- Job: make the single-use seal between two tube ends in a high-purity gas line.
- Datum: the joint axis. Two rounded 316L beads, 200 HV or harder, press on opposite faces at 14.5 mm diameter. They are reused and must not be harmed.
- Around it: a threaded nut with a minor diameter of 20.3 to 20.7 mm, concentric with the beads. Nothing else locates the part.
- Through it: a 10.2 mm gas passage, to be kept clear with little dead space.
- Closing travel: 0.23 mm at most, shared with stretch in the fitting.
- Gas: up to 241 bar, or vacuum with a 200 °C bake. Dry ammonia, silane, hydrogen and inert gases; no shed particles.
- It must work either way round.
- The maker can't fully anneal metal.
- Quantity: 200,000 a year, at low cost.

The beads have to dent this part and survive, so it is soft 316L, 170 HV at most. With no annealing available, that softness must come with the stock: bright-annealed strip, blanked in a compound die that cuts bore and rim together.

The 19.8 mm rim lets the nut centre the ring within 0.25 mm in the smallest thread and 0.45 mm in the largest. The 11.2 mm bore then still clears the passage by 0.05 mm at nominal size, without a deep pocket behind it.

At 0.7 mm thick, the ring keeps 0.47 mm under the beads even if it takes all the closing travel. Gas at 241 bar gives a hoop stress of 24.1 × (9.9² + 5.6²) / (9.9² − 5.6²) = 47 MPa, well under the 170 MPa yield strength.

Both faces are plain, so either can go first. Tumbling rounds all four edges to 0.1 mm and removes burrs. Electropolishing then leaves clean, bare steel with no plating to flake.

CAD program (FreeCAD, mm):

```python
"""Gasket."""

import FreeCAD as App
import Part
from FreeCAD import Vector

OUTSIDE_D = 19.8  # centres in the 7/8-14 female nut of a 1/2 in face seal fitting
BORE_D = 11.2  # clears the glands' 10.2 passage and lies inside their 14.5 bead circle
THICKNESS = 0.7  # over the two bright-rolled faces that the beads sink into
EDGE_R = 0.1  # tumbled edges; those of the back face are like the front's

# A flat ring that seals either way round; its back face is plain
base = Vector(0, 0, -THICKNESS / 2)
disc = Part.makeCylinder(OUTSIDE_D / 2, THICKNESS, base)
bore = Part.makeCylinder(BORE_D / 2, THICKNESS, base)
gasket = disc.cut(bore)
gasket = gasket.makeFillet(EDGE_R, [e for e in gasket.Edges if isinstance(e.Curve, Part.Circle)])

result = gasket
Part.show(result)
```
